- Clamps a bare cable core of 6 to 25 mm², or a flat copper link, onto the end of a 50 A copper bar.
- Bar: its tongue is 8 mm wide, 2 mm thick and 11.5 mm long, and lies level with the deck that carries it. Behind it the bar widens to 12 mm.
- A 25 mm² core needs 7.5 mm of height above the tongue.
- The clamping screw is an M8 × 16 set screw, turned from above with a 4 mm key through a lid 28.5 mm above the deck. The screw must stay captive when fully opened.
- Deck: a well of 13.3 × 11.3 mm, 2.7 mm deep, takes the foot. The 11.3 mm runs along the bar.
- Neighbouring terminals are 20 mm apart, at 400 V; 5.5 mm must stay clear.
- The screw's whole clamping force acts inside the part.
- 180,000 a year.

A closed frame round bar and core keeps the screw's force within itself, so the plastic deck sees only torque and cable pull. The frame has one constant section, which suits an aluminium extrusion sawn into 11 mm lengths. Only the M8 hole is left to drill and tap. The core is pressed straight onto the copper tongue, so the aluminium need not carry the current. Tin plating protects it where it touches copper.

The section is 13 mm wide and 19 mm high. Its window is 8.4 mm wide, for the 8 mm tongue, and 2 + 7.5 = 9.5 mm high. The side walls are 2.3 mm and the floor 2.5 mm, which sits in the deck's well. At a 20 mm pitch, 7 mm stays free between boxes.

The top is 7 mm thick and gives 7 / 1.25 = 5.6 turns of thread. Backed out against the lid, the 16 mm screw clears the window and still has 4 mm in the thread.

CAD program (CadQuery, mm):

```python
"""Terminal box. Its screw presses the core onto the bar's tongue, which lies on the window's floor."""

import cadquery as cq

PLAY = 0.2
BAR_T = 2
CAGE, CAGE_FLOOR, CAGE_TOP, TONGUE_W, MOUTH = (13, 11), 2.5, 7, 8, 7.5  # box terminals for bare cores of 6 to 25 mm2
GRUB_D = 8

window = BAR_T + MOUTH
result = (
    cq.Workplane("XY", origin=(0, 0, -CAGE_FLOOR))
    .box(CAGE[0], CAGE[1], CAGE_FLOOR + window + CAGE_TOP, centered=(True, True, False))
    .cut(cq.Workplane("XY").box(TONGUE_W + 2 * PLAY, CAGE[1], window, centered=(True, True, False)))
    .faces(">Z")
    .workplane(origin=(0, 0, 0))
    .circle(GRUB_D / 2)
    .cutBlind(-CAGE_TOP)
)
```
